- This part shuts the free end of a lobe pump and comes off whenever rotors are changed.
- It lies on a flat wear plate of 304 × 456 mm with its corners cut off. Datum: the plate's centre.
- Four M20 tie rods come through at 102 mm to each side and 192 mm up and down. They are all that holds the cover.
- The shafts end 90 mm above and below the datum. Their bolt heads, 28 mm across corners, turn and stand 10.5 mm beyond the wear plate's face.
- Muddy water reaches the cover's inner face through the wear plate, at up to 4.2 bar. The joint must seal round both rotor chambers, which are 251 mm wide.
- Handled on site, in the wet, by people with gloves.
- 40 a year.

The pressure acts on the area inside the seal, about 99,000 mm², and pushes with 42 kN. Between rods 384 mm apart that bends the cover with some 2 kN m. A 25 mm plate, 304 mm wide, then sees about 63 MPa, so plain S235 is enough and no ribs or casting are needed.

The outline is cut from plate to match the wear plate, and the rest is milled. Two pockets, 60 mm wide and 13 mm deep, leave 2.5 mm in front of the turning bolt heads and 12 mm of steel behind them.

A groove 4 mm wide and 2.3 mm deep runs round both chambers for a 3 mm O-ring. It passes the 22 mm tie-rod holes with only 1.7 mm between, so both have to be placed with care. The outer edges have a 0.5 mm chamfer for the hands that guide it.

The cover weighs 25 kg. That is too much for wet gloves at arm's length over the robot's track, and a plain edge would give a hoist nothing to hold. So there is an M8 thread, 20 mm deep, in the middle of the top edge, for an eye bolt by which a hoist carries it. An M8 eye bolt to DIN 580 bears 140 kg straight up, and its 20 mm collar fits on the 25 mm edge. The thread passes the O-ring's groove with 6.2 mm of steel between. The eye bolt goes in only for the lift; at other times a greased M8 screw keeps the mud out.

CAD program (CadQuery, mm):

```python
"""Front cover. The origin is the middle of its inner face; y points up, and z away from the wear plate."""

import cadquery as cq

CLEAR = {4: 4.5, 6: 6.6, 8: 9, 10: 11, 12: 13.5, 16: 17.5, 20: 22}  # clearance holes by thread size
EDGE_BREAK = 0.5  # chamfers on cut edges that a hand meets
SHAFTS = 180
UPPER, LOWER = (0, SHAFTS / 2), (0, -SHAFTS / 2)
COVER_T = 25
CASING_W, CASING_H, CASING_CORNER = 304, 456, 52
TIE_RODS = [(a, b) for a in (-102, 102) for b in (-192, 192)]
WET_GROOVE = (4, 2.3)
WET_GROOVE_R = 129.5
HEAD_POCKET = (60, 13)
EYE_THREAD, EYE_DRILL = (8, 20), (6.8, 24)  # M8 for a lifting eye: diameter and depth of the thread, and of the drill


def outline(half):
    """A symmetric polygon from its right half."""
    return cq.Workplane("XY").polyline(half + [(-a, b) for a, b in half[::-1]]).close()


def wet_plate(t, r=30):
    """The wear plate's outline, t thick, with rounded corners and its outer edges broken."""
    a, b = CASING_W / 2, CASING_H / 2
    quarter = [(a - CASING_CORNER, b), (a, b - CASING_CORNER)]
    plate = outline(quarter + [(x, -y) for x, y in quarter[::-1]]).extrude(t)
    plate = plate.edges("|Z").fillet(r).faces("|Z").edges().chamfer(EDGE_BREAK)
    return plate.cut(cq.Workplane("XY").pushPoints(TIE_RODS).circle(CLEAR[20] / 2).extrude(t))


def wet_groove():
    """Round both chambers, up from the plane z = 0."""
    outer = 2 * WET_GROOVE_R + WET_GROOVE[0]
    inner = 2 * WET_GROOVE_R - WET_GROOVE[0]
    return (
        cq.Workplane("XY")
        .slot2D(SHAFTS + outer, outer, 90)
        .slot2D(SHAFTS + inner, inner, 90)
        .extrude(WET_GROOVE[1])
    )


cover = wet_plate(COVER_T)
cover = cover.cut(cq.Workplane("XY").pushPoints([UPPER, LOWER]).circle(HEAD_POCKET[0] / 2).extrude(HEAD_POCKET[1]))
cover = cover.cut(wet_groove())
top_edge = cq.Workplane("XZ", origin=(0, CASING_H / 2, COVER_T / 2))
for d, deep in (EYE_DRILL, EYE_THREAD):
    cover = cover.cut(top_edge.circle(d / 2).extrude(deep))

result = cover
```
